The robot's encoders keep their turn counts from an AA-size lithium cell. A dealer must be able to take that cell out from behind with one hex key, while the robot stays powered. Please design the lid that closes the opening and brings the cell out with it.

Measure from the middle of the opening. The opening in the 4 mm rear plate is 76 mm wide and 20 high. The plate has two M4 threads, 44.5 mm to either side. A flat rubber gasket, 1.5 mm thick, lies between plate and lid. The bought cell holder is 58 × 17 × 12 mm, with feet 74 mm long overall and two 3.4 mm holes 66 mm apart; it has to hang inside the opening. Other fittings leave 17 mm above and below the middle, and 58 mm to each side. Expect dust and coolant mist. 400 a year.

The lid carries the cell holder itself, so undoing two screws brings out lid, holder and cell together.

It is a flat plate of 4 mm mild steel, laser cut, tapped in a jig and painted. The thickness comes from the holder's screws: an M3 thread through 4 mm has eight turns, so no nuts or inserts are needed. A flat blank needs no tool at this volume.

The outline is 102 by 30 mm with 5 mm corners. It laps the opening by 13 mm at the ends and 5 mm along the long sides, which gives the gasket an unbroken band to seal on. The two 4.5 mm clearance holes lie 89 mm apart in the wide ends, outside the opening. The two M3 threads, 66 mm apart, lie inside it, so the holder's feet pass through with 1 mm to spare at each end. These threads run right through the lid, and the M4 threads through the plate, so the gasket alone does not keep mist out: all four screws go in with thread locker, which seals them, and the lid's two get it fresh at each change of cell.

The part in CadQuery (millimetres):

```python
"""Cell hatch. The middle of the opening is at x = 0, y = 162, its height above the robot's underside; z = 0 is the outer face, and the holder sits on z = 4."""

import cadquery as cq

CLEARANCE = {2.5: 2.9, 3: 3.4, 4: 4.5, 5: 5.5, 6: 6.6, 8: 9, 10: 11}
BASE_PLATE = 4
BATTERY_AT = (0, 162)
HOLDER_HOLES = 66
CELL_HATCH = (102, 30, 5)
CELL_HATCH_HOLES = 89

width, height, r = CELL_HATCH
thickness = BASE_PLATE

plate = (
    cq.Workplane("XY")
    .center(*BATTERY_AT)
    .rect(width, height)
    .extrude(thickness)
    .edges("|Z")
    .fillet(r)
    .faces(">Z")
    .workplane()
    .rarray(CELL_HATCH_HOLES, 1, 2, 1)
    .hole(CLEARANCE[4])
    .rarray(HOLDER_HOLES, 1, 2, 1)
    .hole(3)  # tapped M3
)

result = plate
```
